A vibratory bowl carries moulded caps, 20 mm across and 13 high, clockwise up a track that is banked toward its wall. Near the top the track climbs past the wall's rim. This part keeps the caps in from there to the exit.

Radii count from the bowl's axis, heights from the bench, angles anticlockwise from above.

- The wall is 304 stainless, 3 mm thick, 195 mm in inside radius, with a level rim at 376.
- The track meets the wall at 361.3 at 243° and climbs evenly to 384.5 at 76°. It gets a 1 mm lining. From 131° on, this part carries its outer edge.
- An exit fence starts against the outside, at radius 198 and 77°.
- Hold in a cap in any position (23.9 mm across its corners), and don't stop one that leans over the rim at 243°.
- Load: a row of 27 caps, 27 x 1.3 = 35 g, shaken ±0.21 mm at 88 Hz.
- Indoors, dry, 0 to 40 °C.
- 200 a year, without press dies.

The caps need a wall that goes on upward without a ledge. I therefore take 304 sheet of the wall's own 3 mm, laser cut and rolled to the same 195 mm inside radius. It stands on the rim from 243° to 76°, flush on both faces, and is TIG welded there.

The upper edge slants from 400.5 mm at 236.5° to 410.5 at 76°. It is lowest over the track at the exit, where 410.5 - 384.5 leaves 26 mm. The track's lining takes 1 mm of that, and the remaining 25 still exceed the 23.9 mm of a cap across its corners.

The end that the caps meet first is not square. It starts 1 mm high at 243° and slopes up at about 47° to full height. A cap on edge stands higher than the rim there and can lean over it; a square end would stop it dead.

After welding, the strip gets the same 1 mm sprayed lining as the track, against wear.

The part in FreeCAD (millimetres):

```python
"""Wall extension."""

import math

import FreeCAD as App
import Part
from FreeCAD import Vector

BOWL_R = 195
WALL_T = 3
WALL_R = BOWL_R + WALL_T
RIM_Z = 376
EXTENSION_FOOT, EXTENSION_TOP = 243, ((236.5, 400.5), (160, 407.5), (76, 410.5))
TRACK_PITCH = 50
EXIT_ANGLE = 76


def sin(angle):
    return math.sin(math.radians(angle))


def cos(angle):
    return math.cos(math.radians(angle))


def polar(radius, angle, z=0):
    return Vector(radius * cos(angle), radius * sin(angle), z)


def polygon(points):
    return Part.Face(Part.makePolygon(points + points[:1]))


section = polygon([
    polar(BOWL_R, EXIT_ANGLE, RIM_Z),
    polar(BOWL_R, EXIT_ANGLE, RIM_Z + TRACK_PITCH),
    polar(WALL_R, EXIT_ANGLE, RIM_Z + TRACK_PITCH),
    polar(WALL_R, EXIT_ANGLE, RIM_Z),
])
extension = section.revolve(Vector(0, 0, 0), Vector(0, 0, 1), EXTENSION_FOOT - EXIT_ANGLE)

# everything above the plane through the three marks goes
a, b, c = (polar(WALL_R, *mark) for mark in EXTENSION_TOP)
normal = (c - a).cross(b - a)
size = 6 * WALL_R
above = Part.makeBox(size, size, TRACK_PITCH, Vector(-size / 2, -size / 2, 0))
above = above.transformed(App.Placement(a, App.Rotation(Vector(0, 0, 1), normal)).toMatrix())
extension = extension.cut(above)

angle, z = EXTENSION_TOP[0]
run, rise = WALL_R * sin((EXTENSION_FOOT - angle) / 2), (z - RIM_Z) / 2
middle = (EXTENSION_FOOT + angle) / 2
lead_in = polygon([  # the sloping lead-in
    polar(WALL_R - 3 * WALL_T, middle, RIM_Z + rise + 1 + y) + polar(x, middle + 90)
    for x, y in ((2 * run, -2 * rise), (2 * run, 2 * rise), (-2 * run, 2 * rise))
])
extension = extension.cut(lead_in.extrude(polar(6 * WALL_T, middle)))

result = extension
Part.show(result)
```
